An angle sensor must follow a servo's output shaft without any lost motion; you are designing the link between the two.

The shafts face each other on one axis. Datum: the shoulder on the sensor's shaft, z towards the output. The sensor's shaft end runs from z 0 to 2.1, the output's from z 2.4 to its shoulder at 4.7. Both ends are 3.0 across with one flat, 0.9 from the axis, and both flats face the same way.

The link sits in a fixed bore of 6.0 and must not touch it. It turns 138 degrees each way and carries only the sensor's small friction torque. It goes onto the sensor first, and the output shaft is then pushed in blind from above. Expect about 55 °C and some grease. Volume: 20,000 a year.

Any clearance on the flats would show up as an error in the angle, so the sleeve has to grip both shafts. Acetal can stretch enough for that. Its D-shaped bore is 0.04 smaller than the shafts all round, a strain of 0.04 / 1.5, or under 3%.

At this volume it is moulded. The outside is 4.8 at mid-height, which leaves a wall of about 0.9 and 0.6 of air in the bore. It tapers by 0.5 degrees to both ends from a parting line in the middle, where the two core pins also meet.

The length is 4.5. It rests on the sensor's shoulder and stops 0.2 short of the output's. Both mouths have 0.3 chamfers, because the second shaft enters unseen. The part is the same either way up, and the flat lets the shafts go together one way only.

CAD program (CadQuery, mm):

```python
"""Sensor coupling. It is the same either way up, and both mouths lead a shaft in."""

import math
import cadquery as cq

SEAT_LEAD = 0.3
TANG_D = 3
TANG_FLAT = 0.9
COUPLING_D, COUPLING_L, COUPLING_PRESS, COUPLING_DRAFT = 4.8, 4.5, 0.04, 0.5  # the press is a side


def tang_plan(press=0):
    """The flatted end of the output shaft and of the sensor's shaft."""
    radius = TANG_D / 2 - press
    flat = TANG_FLAT - press
    half = math.sqrt(radius**2 - flat**2)
    return (
        cq.Workplane("XY")
        .moveTo(flat, -half)
        .lineTo(flat, half)
        .threePointArc((-radius, 0), (flat, -half))
        .close()
    )


end_radius = COUPLING_D / 2 - COUPLING_L / 2 * math.tan(math.radians(COUPLING_DRAFT))

sleeve = (
    cq.Workplane("XZ")
    .polyline([
        (0, 0),
        (end_radius, 0),
        (COUPLING_D / 2, COUPLING_L / 2),
        (end_radius, COUPLING_L),
        (0, COUPLING_L),
    ])
    .close()
    .revolve(360, (0, 0, 0), (0, 1, 0))
    .cut(tang_plan(COUPLING_PRESS).extrude(COUPLING_L))
)
sleeve = (
    sleeve.faces("|Z")
    .edges()
    .filter(lambda edge: edge.Length() < math.pi * TANG_D)
    .chamfer(SEAT_LEAD)
)

result = sleeve
```
